Job: seal the top and the bottom of a freezer door against a flat steel flange, 12 mm from the door's inner face when shut. That face is the datum; heights count toward the flange.

The gasket snaps into a plastic channel. The channel's top is at +1 mm and 16 mm wide, its mouth is 4 mm wide, the lips' undersides are at −0.5 mm, and the pocket below is 6 mm wide down to −6.5 mm. It must come out by hand for replacement.

A flexible magnet strip of 10 x 3 mm slides in from the end and supplies 12 N over the length. That small force has to close any unevenness of the flange. At both ends the gasket is welded to upright lengths of the same section, at 45°, with the middle lines 631 mm apart. One side of it is at −30 °C, the other at room temperature. Make 4,000 a year.

Only 12 N is available over 631 mm, so the section has to be soft where it moves. I extrude it in TPE, which stays flexible in the cold and can be welded at the mitres with a hot blade.

From the door outward it has four zones. A dart with barbs 5.6 mm across snaps past the 4 mm mouth; a hollow in it lets the barbs fold. Two wings, 15 mm across, stand on the channel and close it against air. A bellows 17 mm wide has walls of about 0.6 mm, so the magnet can stretch it where the flange falls away, and the shutting door can press it together where the flange stands proud. Last comes a pocket of 10.4 x 3.2 mm, which gives the strip room to slide in.

Only 0.6 mm covers the magnet toward the steel, since its pull drops fast with distance. From wing tips to face the free height is 12.4 mm and the shut gap is 11 mm, so the gasket is squeezed by 11 %.

CAD program (build123d, mm):

```python
"""Cross gasket."""

from build123d import *

LAP = 20  # spare length at each end, trimmed by the mitre cuts
GAP = 12
SEAL_W = 631
RETAINER_T = 1
FACE_SQUEEZE, WING_SQUEEZE = 0.2, 1.2  # the shut door takes a ninth off the gasket's free height
MAGNET_W, MAGNET_T = 10, 3
MAGNET_AT = (0, GAP + FACE_SQUEEZE - 0.7 - MAGNET_T / 2)


def symmetric(half, mode=Mode.ADD):
    return Polygon(half + [(-x, y) for x, y in reversed(half)], align=None, mode=mode)


def gasket_section():
    """A dart, two wings that it stands on, a bellows thin enough for the magnet to stretch, and a pocket for it."""
    tip, top = RETAINER_T - WING_SQUEEZE, GAP + FACE_SQUEEZE
    neck = top - MAGNET_T - 1.8
    with BuildSketch() as section:
        symmetric([(0.6, -6), (2.8, -2.6), (2.8, -1.6), (1.5, -1.6), (1.5, 1.6), (7.5, tip), (7.5, tip + 0.6), (3, 1.8),
                   (3, 2.9), (8.5, 3.9), (8.5, 5.8), (3, 6.8), (3, neck), (6.2, neck), (6.2, top)])
        symmetric([(2, 3.3), (7.9, 4.4), (7.9, 5.3), (2, 6.4)], Mode.SUBTRACT)
        symmetric([(0.4, -4.5), (1.4, -3.2), (1.4, -2.6)], Mode.SUBTRACT)
        with Locations(MAGNET_AT):
            Rectangle(MAGNET_W + 0.4, MAGNET_T + 0.2, mode=Mode.SUBTRACT)
    return section.sketch


section = gasket_section()
length = SEAL_W

with BuildPart() as strip:
    extrude(section, length / 2 + LAP, both=True)
    for s in (-1, 1):
        split(bisect_by=Plane((0, 0, s * length / 2), z_dir=(1, 0, -s)))

result = strip.part
```
